- The rotor core of a 5.5 kW, four-pole induction motor is a 142 mm pack of these plates.
- Shaft: 38.08 mm diameter, pressed into the pack. It takes 38 N·m from the pack by grip alone.
- Stator: 110 mm bore with 36 slots. The finished radial air gap is 0.35 mm, and the pack is ground on its outside after casting.
- Aluminium is cast under pressure through openings in the plates to form the conductor bars. It joins end rings that cover radii 31 to 54 mm. No metal may escape into the air gap.
- Flux: 5.9 mWb per pole.
- Quantity: plates for 6,000 packs a year.

Flux, casting and grip all meet in this one outline. The plate is stamped from 0.5 mm insulated electrical steel M400-50A, 284 to a pack.

It has 28 slots, a different number from the stator's 36, so that the teeth don't all line up at once. Each slot is closed by a bridge, which keeps the molten aluminium in. The bridge is stamped 0.7 mm wide, more than the sheet's thickness, which suits the die. It is ground down to 0.5 mm with the pack, as a thicker one would leak more flux past the bar.

The slots taper from 6 mm wide near the rim to 2 mm at radius 32.65 mm, just inside the end rings' reach. That leaves teeth of 5.3 to 5.7 mm, which peak at about 1.8 T at their narrowest.

The 38.00 mm bore gives 0.08 mm of interference on the shaft. The finished outside is 109.3 mm, for the 0.35 mm gap. A plate stamped at that size would leave nothing to grind: each 0.1 mm ground off the radius would widen the gap and thin the bridges by as much. So the plate is stamped at 109.7 mm, with the slots set out from the finished radius. That gives 0.2 mm a side to grind, and bridges of 0.7 mm that come down to 0.5 mm.

CAD program (CadQuery, mm):

```python
"""Rotor plate."""

import cadquery as cq

STATOR_BORE = 110
AIR_GAP = 0.35
ROTOR_BORE = 38
ROTOR_SLOTS = 28
SLOT_BRIDGE = 0.5  # once the pack is ground
GRIND_STOCK = 0.2  # left on the outside's radius, and ground off the pack after casting
PLATE_T = 0.5  # laminations of electrical steel, with the C5 insulating coat that the strip is sold with

ROTOR_R = STATOR_BORE / 2 - AIR_GAP  # finished


def rotor_slots():
    """Closed slots under a thin bridge."""
    half = [(ROTOR_R - 22, 1), (ROTOR_R - 2.7, 3), (ROTOR_R - SLOT_BRIDGE, 0.6)]
    slot = (
        cq.Workplane("XY")
        .polyline([(r, -w) for r, w in half] + half[::-1])
        .close()
        .extrude(PLATE_T)
        .val()
    )
    return (
        cq.Workplane("XY")
        .polarArray(0, 0, 360, ROTOR_SLOTS)
        .eachpoint(lambda loc: slot.moved(loc))
    )


plate = (
    cq.Workplane("XY")
    .circle(ROTOR_R + GRIND_STOCK)
    .circle(ROTOR_BORE / 2)
    .extrude(PLATE_T)
    .cut(rotor_slots())
)

result = plate
```
